A touch screen is put into a robot's plastic shell from outside, until its bezel rests on the surface. Something behind must hold it there. Datum: the middle of the screen's back, y up the panel, z toward the user.

- The screen's body is 184 mm wide, 122 mm high and 22 mm deep behind the bezel; it weighs 0.7 kg.
- Its back has four M4 threads in a 75 mm square, 9 mm deep.
- The shell is 3.5 mm thick, so its inner face is at z = 18.5. The cut-out reaches at most 64.2 mm from the middle along y.
- A cable plug sits on the back at x = 57 to 67, y = −51.
- Nuts of push buttons begin at y = −87.
- Rough ground shakes it; allow 5 g, or 34 N.
- One to a robot, 150 a year. The shell must not be drilled for it.

With no holes allowed in the shell, the clamp has to grip it from behind. A hat section does so with one sheet: its roof is screwed to the screen's back, and two brims press on the shell above and below the cut-out.

The legs stand 63 mm from the middle, 2 mm outside the screen's body. The brims reach out to 79 mm, so about 13 mm of flat lies behind plastic along each edge, well past the cut-out and still 8 mm short of the button nuts. At 100 mm wide the clamp spreads its pressure over the shell and passes the cable plug by 7 mm.

For 34 N, 1.52 mm of 5052 is ample, laser cut, bent four times and anodised. With the brims at 18.5 mm, they and the roof would land together. The clamp then wouldn't press at all, and a shell formed thin at this spot would leave the screen loose. So the legs are 0.6 mm longer, which puts the brims of the free clamp at z = 19.1. The screws bend the roof by that much over the 28.6 mm from their row to the brim's flat, and each brim presses with about 160 N, at 130 MPa of the sheet's 190. The legs lean out by 1.8 degrees under it, so the brims bear on the inner end of their flats, about 2 mm outside the cut-out. A shell 0.5 mm thin still leaves 50 N in all, against the 34 N.

The part in CadQuery (millimetres):

```python
"""Screen clamp. A hat on the screen's back whose brims press on the inside of the shell."""

import cadquery as cq

FOIL = 1.52
BEND_R = 1.6
CLEAR = {3: 3.4, 4: 4.5, 5: 5.5, 6: 6.6, 8: 9, 10: 11}
SHELL_T = 3.5
SCREEN_BODY = (184, 122, 22)
VESA = 75
CLAMP_W, CLAMP_INSIDE, CLAMP_END = 100, 63, 79
CLAMP_PRESS = 0.6  # free, the brims stand this much beyond the shell's inner face; the screws bend the roof by it

brim = SCREEN_BODY[2] - SHELL_T + CLAMP_PRESS
outside = CLAMP_INSIDE + FOIL

line = [(CLAMP_END, brim), (CLAMP_INSIDE, brim), (CLAMP_INSIDE, 0), (-CLAMP_INSIDE, 0), (-CLAMP_INSIDE, brim), (-CLAMP_END, brim)]
other = [(CLAMP_END, brim - FOIL), (outside, brim - FOIL), (outside, -FOIL), (-outside, -FOIL), (-outside, brim - FOIL), (-CLAMP_END, brim - FOIL)]
clamp = cq.Workplane("YZ").polyline(line + other[::-1]).close().extrude(CLAMP_W / 2, both=True)

bends = [
    (CLAMP_INSIDE, brim, BEND_R + FOIL),
    (outside, brim - FOIL, BEND_R),
    (outside, -FOIL, BEND_R + FOIL),
    (CLAMP_INSIDE, 0, BEND_R),
]
for y, z, radius in bends:
    for side in (-1, 1):
        corner = cq.selectors.NearestToPointSelector((0, side * y, z))
        clamp = clamp.edges("|X").edges(corner).fillet(radius)

clamp = (
    clamp.copyWorkplane(cq.Workplane("XY"))
    .rarray(VESA, VESA, 2, 2)
    .hole(CLEAR[4])
)

result = clamp
```
